Two webbing straps stop the lid of a delivery robot when it is fully open. Each strap is a loop, and this part anchors it at either end: on the deck and under the lid. That makes four a robot, 200 a year.

Datum: the anchor's middle, on the deck or lid surface.

- Two M5 threaded points at ±13 mm. A sealing washer, 12 mm across and 1.5 mm high, lies on each; the part rests on both.
- Webbing: 12 x 0.8 mm, threaded round the part between the washers. It must not be cut or frayed.
- Pull: 180 N per strap, when someone pushes the open lid.
- Shut, lid and deck are 6 mm apart, and everything must fit in between, with screw heads 1.5 mm high.
- On the deck, another washer begins 24 mm along the screw line, and a tub's flange 11 mm to one side.
- Rain falls on it while the lid is open.

Height decides this part. Of the 6 mm, the washers take 1.5 and the screw heads 1.5. A flat bar 2 mm thick leaves 1 mm free under the shut lid. The washers lift it enough for the 0.8 mm webbing to pass beneath, and they leave 14 mm between them for its 12 mm width.

The strap pulls on the middle of a 26 mm span. With 180 N spread over the webbing's width, the moment is 0.9 N m. A section of 12 x 2 mm then sees 112 MPa at worst, about half of what 304 stainless bears. At 1.5 mm it would see 200 MPa, too near yield.

The bar is 38 x 12 mm with 4 mm corners and two 5.5 mm holes, clear of the next washer and the tub. It is laser-cut and then tumbled: a fresh laser edge would saw through webbing, and tumbling rounds it. Stainless steel needs no coating that the strap could wear off.

The part in FreeCAD (millimetres):

```python
"""Strap bar. Stands on two washers, so that a check strap can be threaded round it.

z = 0 is the face that rests on the washers, 1.5 mm off the deck or lid; the screw line runs along y.
"""

import FreeCAD as App
import Part
from FreeCAD import Vector

SHEET = 2  # 304 stainless sheet, left flat
BAR_L = 38
BAR_W = 12
BAR_PITCH = 26
CLEAR = {3: 3.4, 4: 4.5, 5: 5.5, 6: 6.6}  # clearance holes
BOTH = (-1, 1)

bar = Part.makeBox(BAR_W, BAR_L, SHEET, Vector(-BAR_W / 2, -BAR_L / 2, 0))
bar = bar.makeFillet(4, [e for e in bar.Edges if e.BoundBox.ZLength > SHEET / 2])
for s in BOTH:
    bar = bar.cut(Part.makeCylinder(CLEAR[5] / 2, SHEET + 2, Vector(0, s * BAR_PITCH / 2, -1)))

result = bar
Part.show(result)
```
